Side plate for the fixed half of a hinged subsea pipe clamp; 24 a year. Plates work in pairs, 40 apart. Datum: pipe axis, y aft, z up; angles from dead ahead, upward; "out/round" in mm at an angle.

- Jaw: split at 135° and 315°; its lobe, radius 58, turns about (380, 380)
- Hinge block, 10 mm fitted bolts: (400, 284), (422, 316)
- Lock block, likewise: 315°, 398/−38, 438/−38; 960 N
- Jaw cylinder, 12 mm pin: (316.9, 167.1); 2.9 kN per pair
- Standoffs, 11 mm spigots: radius 435, 165° to 285° by 30°
- Track: M6, radius 283, 150° to 300° by 30°; 6 mm dowels at 142°, 308°
- Rams, 1.72 kN: 160° and 280°; M8 at 274/−24, 274/42, 308/42; hose 432/−24
- Beam, M8: 240°, 405/±35
- Mount: face y 442; M8 at y 427, z 265, 195, −220, −290

Keep radius 240 clear for the pipe.

Most of this plate is hole positions in one plane, so it is laser-cut from 6 mm 6061-T6 and anodised. Holes for pins, fitted bolts and spigots are reamed afterwards in a jig, and the slot for the second track dowel is milled in the same jig, as a laser doesn't hold its width.

The jaw cylinder's 12 mm pin presses on each plate with 1,450 N: 1,450 / (12 × 6) = 20 MPa. Thickness is therefore no problem, and weight can come out as windows. A band from radius 250 to 320 carries track and rams, a rim follows the outer edge, and 22 mm bars zigzag between them to the standoffs. Wider bars, 44 mm, lead from the cylinder pin and the lock block into the band.

One track dowel has a round hole. The other has a slot 6.02 wide and 8 long that points at the first, so it sets the angle and takes up scatter in their distance. The recess round the hinge has radius 60, which clears the lobe by 2.

CAD program (FreeCAD, mm):

```python
"""Spine plate, drawn flat about the pipe axis: here x is aft, y is up and z runs through the thickness."""

import math
import FreeCAD as App
import Part
from FreeCAD import Vector

CLEAR = {3: 3.4, 4: 4.5, 5: 5.5, 6: 6.6, 8: 9, 10: 11, 12: 13.5}
ELBOW_H = 7
FITTED_BOLT = (10, 50, 8, 13, 16, 7)  # ISO 7379 in reamed holes: shoulder and its length, thread and its length, head and its height
FRAME_R, BORE_R = 457, 250
PLATE_T = 6
SPLIT, SPLIT_GAP = 135, 0.5
SPINE_MID = SPLIT + 90
BACK_Y, HEEL_Y, HEEL_Z = 442, 270, -340
NODE_R, NODE_STEP = 435, 30
SPINE_NODES = [SPINE_MID + NODE_STEP * k for k in range(-2, 3)]
BAND_R, RIM_R, KNOT_R, BAR_W, WINDOW_R = 320, 420, 296, 22, 6
NODE_D = 11
HINGE, LOBE_R = (380, 380), 58
KNUCKLE_BOX = (386, 438, 250)  # front, back, foot
KNUCKLE_BOLTS = [(400, 284), (422, 316)]
JAW_LEVER = 140
LEVER_DIP = 6
CYLINDER_LEAN = 21
BLOCK_R = 418
SOCKET_BOLT = 38
BLOCK_PITCH = 40
BEAM_AT = {"brow": 60, "chin": -30, "keel": 240}
BEAM_V = 420
CLEAT_L = 150
CLEAT_H = 30
CLEAT_BOLTS = (-35, 35)
MOUNT_CLEATS = (230, -255)
RING_BOLT_R = 283
RING_BOLTS = [-75, -45, -15, 15, 45, 75]
RING_DOWELS = (-83, 83)
RING_PIN = (6, 20)
RING_SLOT = (8, 6.02)  # length and width of the slot for each half's second dowel
CYL_D = 34
STROKE = 88
PISTON_L = 14
NOSE_L = 16
GLAND_L = 41
CYL_FLOOR = -GLAND_L - STROKE - PISTON_L
REAR_PORT = CYL_FLOOR - 7
CYL_EYE = CYL_FLOOR - 19
ROD_SHOULDER = NOSE_L + 2
EYE_REACH = 28
CLEVIS_D = 12
JAW_RESERVE = 4.4
RAM_AT = [40, 160, 280]
PAD_R = 238
PAD_T = 12
YOKE_T = 14
YOKE_V = PAD_R + PAD_T + YOKE_T
RAM_V = YOKE_V + ROD_SHOULDER
BRACKET_BOLTS = [(-24, -8), (42, -8), (42, 26)]
HOSE_U = -CYL_D / 2 - ELBOW_H


def sin(degrees):
    return math.sin(math.radians(degrees))


def cos(degrees):
    return math.cos(math.radians(degrees))


def spot(angle, v, u=0):
    """(y, z) of the place v out from the pipe axis at that angle, and u further round."""
    return (-v * cos(angle) + u * sin(angle), v * sin(angle) + u * cos(angle))


def split_end(radius, v, side):
    """Where the line v below the split meets a circle about the pipe axis."""
    return spot(SPINE_MID, v, side * math.sqrt(radius**2 - v**2))


def outline(*points):
    return [Part.LineSegment(Vector(*a), Vector(*b)) for a, b in zip(points, points[1:])]


def sweep(a, b):
    """The shorter arc about the pipe axis from a to b."""
    a, b = Vector(*a), Vector(*b)
    middle = (a + b).normalize() * a.Length
    return Part.Arc(a, middle, b)


def prism(curves, height=PLATE_T):
    wire = Part.Wire([curve.toShape() for curve in curves])
    return Part.Face(wire).extrude(Vector(0, 0, height))


def bar(a, b, width):
    """A round-ended bar from a to b, as a cutter through the plate."""
    a, b = Vector(*a, -1), Vector(*b, -1)
    along = (b - a).normalize() * (width / 2)
    across = Vector(-along.y, along.x, 0)
    return prism([
        Part.LineSegment(a - across, b - across),
        Part.Arc(b - across, b + along, b + across),
        Part.LineSegment(b + across, a + across),
        Part.Arc(a + across, a - along, a - across),
    ], PLATE_T + 2)


def holes(d, points):
    return [Part.makeCylinder(d / 2, PLATE_T + 2, Vector(*point, -1)) for point in points]


def rounded(shape, radius, least=700):
    """The larger windows of a flat shape, with their corners rounded."""
    faces = [face for face in shape.Faces if face.CenterOfMass.z < 0.01 and face.Area > least]
    return [
        Part.Face(face.OuterWire).makeOffset2D(-radius).makeOffset2D(radius).extrude(Vector(0, 0, PLATE_T))
        for face in faces
    ]


JAW_PIN = (HINGE[0] - JAW_LEVER * cos(LEVER_DIP), HINGE[1] - JAW_LEVER * sin(LEVER_DIP))
CYLINDER_SHUT = ROD_SHOULDER + EYE_REACH + JAW_RESERVE - CYL_EYE
BASE_PIN = (JAW_PIN[0] + CYLINDER_SHUT * sin(CYLINDER_LEAN), JAW_PIN[1] - CYLINDER_SHUT * cos(CYLINDER_LEAN))
LOWER_SPLIT = SPLIT + 180
MOUNT_CLEAT_Y = BACK_Y - CLEAT_H / 2


def ring_bolts(mid):
    return [spot(mid + a, RING_BOLT_R) for a in RING_BOLTS]


def ring_dowels(mid):
    return [spot(mid + a, RING_BOLT_R) for a in RING_DOWELS]


def dowel_seats(first, second):
    """A round hole locates a ring half, and a slot that points at that hole clocks it."""
    length, width = RING_SLOT
    angle = math.atan2(second[1] - first[1], second[0] - first[0])
    x = (length - width) / 2 * math.cos(angle)
    y = (length - width) / 2 * math.sin(angle)
    slot = bar((second[0] - x, second[1] - y), (second[0] + x, second[1] + y), width)
    return holes(RING_PIN[0], [first]) + [slot]


def cleat_bolts(beam):
    return [spot(BEAM_AT[beam], BEAM_V - CLEAT_H / 2, u) for u in CLEAT_BOLTS]


def mount_bolts(z):
    return [(MOUNT_CLEAT_Y, z + u) for u in CLEAT_BOLTS]


def bracket_bolts(ram):
    return [spot(ram, RAM_V + v, u) for u, v in BRACKET_BOLTS]


def hose_hole(ram):
    return spot(ram, RAM_V - REAR_PORT, HOSE_U)


def block_bolts(u):
    return [spot(LOWER_SPLIT, BLOCK_R + s * BLOCK_PITCH / 2, u) for s in (-1, 1)]


def spine_outline():
    shoulder = HINGE[1] - LOBE_R * cos(45)
    low = split_end(FRAME_R, SPLIT_GAP, 1)
    bore_low, bore_high = split_end(BORE_R, SPLIT_GAP, 1), split_end(BORE_R, SPLIT_GAP, -1)
    shape = prism([
        sweep(low, (0, -FRAME_R)),
        *outline(
            (0, -FRAME_R),
            (HEEL_Y, -FRAME_R),
            (BACK_Y, HEEL_Z),
            (BACK_Y, shoulder),
            (shoulder + SPLIT_GAP * math.sqrt(2), shoulder),
            bore_high,
        ),
        sweep(bore_high, bore_low),
        *outline(bore_low, low),
    ])
    heel = [
        e for e in shape.Edges
        if abs(e.CenterOfMass.z - PLATE_T / 2) < 0.01 and e.CenterOfMass.x > HEEL_Y - 1 and e.CenterOfMass.y < HEEL_Z + 1
    ]
    shape = shape.makeFillet(40, heel)
    return shape.cut(holes(2 * LOBE_R + 4, [HINGE]))


def lattice_bars(nodes):
    """The zigzag between the rim and the inner band."""
    return [
        bar(spot(node, NODE_R), spot(node + s * NODE_STEP / 2, KNOT_R), BAR_W)
        for node in nodes
        for s in (-1, 1)
    ]


def beam_pad(beam):
    v = BEAM_V - CLEAT_H / 2
    return bar(spot(BEAM_AT[beam], v + 10, -CLEAT_L / 2), spot(BEAM_AT[beam], v + 10, CLEAT_L / 2), CLEAT_H + 20)


def spine_windows():
    back = BACK_Y - CLEAT_H - 2
    top = KNUCKLE_BOX[2] + 25
    rim_top = (math.sqrt(RIM_R**2 - top**2), top)
    low, high = split_end(RIM_R, BAR_W, 1), split_end(RIM_R, BAR_W, -1)
    band_low, band_high = split_end(BAND_R, BAR_W, 1), split_end(BAND_R, BAR_W, -1)
    zone = prism([
        sweep(low, (0, -RIM_R)),
        *outline((0, -RIM_R), (HEEL_Y - 10, -RIM_R), (back, HEEL_Z + 20), (back, top), rim_top),
        sweep(rim_top, high),
        *outline(high, band_high),
        sweep(band_high, band_low),
        *outline(band_low, low),
    ])
    bars = lattice_bars(SPINE_NODES)
    bars.append(bar(BASE_PIN, spot(SPLIT + NODE_STEP / 2, KNOT_R), 2 * BAR_W))
    bars.append(bar(spot(SPLIT + NODE_STEP / 2, KNOT_R), (HINGE[0] - LOBE_R, HINGE[1] - LOBE_R - BAR_W), BAR_W))
    for corner in [(back, MOUNT_CLEATS[1]), (HEEL_Y + 80, HEEL_Z - 40)]:
        bars.append(bar(spot(SPINE_MID, NODE_R), corner, BAR_W + 8))
    bars.append(bar(spot(LOWER_SPLIT, BLOCK_R, -SOCKET_BOLT), spot(LOWER_SPLIT - NODE_STEP / 2, KNOT_R), 2 * BAR_W))
    bars.append(beam_pad("keel"))
    for b in bars:
        zone = zone.cut(b)
    return rounded(zone.removeSplitter(), WINDOW_R)


part = spine_outline().cut(spine_windows())
cuts = holes(NODE_D, [spot(a, NODE_R) for a in SPINE_NODES])
cuts += holes(CLEAR[8], cleat_bolts("keel") + mount_bolts(MOUNT_CLEATS[0]) + mount_bolts(MOUNT_CLEATS[1]))
cuts += holes(FITTED_BOLT[0], block_bolts(-SOCKET_BOLT) + KNUCKLE_BOLTS)
cuts += dowel_seats(*ring_dowels(SPINE_MID))
cuts += holes(CLEAR[6], ring_bolts(SPINE_MID))
cuts += holes(CLEAR[8], bracket_bolts(RAM_AT[1]) + bracket_bolts(RAM_AT[2]))
cuts += holes(14, [hose_hole(ram) for ram in RAM_AT[1:]])
cuts += holes(CLEVIS_D, [BASE_PIN])

result = part.cut(cuts).removeSplitter()
Part.show(result)
```
